The patient's sole plate clamps on this part, which sticks out from the ankle of a powered orthosis. All distances are from the ankle axis, along the foot.

- Ankle socket: a 30 mm bore from 55 to 63 mm, with a shoulder at 55 and its open face at 63. An M4 set screw presses in from the side at 59.
- Inside the bore an anchor with an M27 x 1 outside thread stands out from 55 to 68 mm.
- Sole plate clamp: 30 mm round, needs 80 mm clear beyond the socket. Clinic staff move it often.
- Load: up to 500 N across the free end.
- It should weigh little, as it sits at the far end of the leg.
- Needed: 20 a year.

A 30 mm tube of 6061 with a 2 mm wall fits the clamp as it is bought, and weighs far less than a bar. I face it to 100 mm, so it runs from the shoulder at 55 mm to 155 mm and leaves 92 mm free.

The anchor's thread sets the joint: the first 15 mm of the bore are threaded M27 x 1, and the tube is screwed home against the shoulder. The part in the socket is turned to 29.94 mm, so it slides into the bore and sits square. Seat and thread are cut in one chucking.

The weakest place is where the threaded bore leaves the socket, with 1.5 mm of wall. There 500 N x 92 mm = 46 N m gives about 52 MPa, against a yield of some 275. The free end is chamfered, so the clamp goes on easily.

CAD program (build123d, mm):

```python
"""Foot tube."""

from build123d import *

FOOT = 155
SOCKET_FRONT = 63
TUBE_D = 30
TUBE_WALL = 2
TUBE_SEAT = 55
ANCHOR_THREAD = 27
TUBE_THREAD_L = 15


def blend(point, radius):
    """Rounds the corner of the open sketch that lies at point."""
    fillet(vertices().sort_by_distance((*point, 0))[0], radius)


def corners(*points):
    """A face through corners (x, y), or (x, y, radius) where they are rounded."""
    with BuildSketch() as sketch:
        Polygon(*[p[:2] for p in points], align=None)
        for p in points:
            if len(p) > 2:
                blend(p[:2], p[2])
    return sketch.sketch


def spin(profile):
    """Revolves a profile of (radius, z) about Z."""
    revolve(Plane.XZ * corners(*profile), Axis.Z)


TUBE_PROFILE = [(ANCHOR_THREAD / 2, TUBE_SEAT), (TUBE_D / 2 - 0.33, TUBE_SEAT), (TUBE_D / 2 - 0.03, TUBE_SEAT + 0.3), (TUBE_D / 2 - 0.03, SOCKET_FRONT + 0.5), (TUBE_D / 2, SOCKET_FRONT + 1.5),
                (TUBE_D / 2, FOOT - 0.4), (TUBE_D / 2 - 0.4, FOOT), (TUBE_D / 2 - TUBE_WALL, FOOT), (TUBE_D / 2 - TUBE_WALL, TUBE_SEAT + TUBE_THREAD_L), (ANCHOR_THREAD / 2, TUBE_SEAT + TUBE_THREAD_L)]

with BuildPart() as tube:
    spin(TUBE_PROFILE)

result = tube.part
```
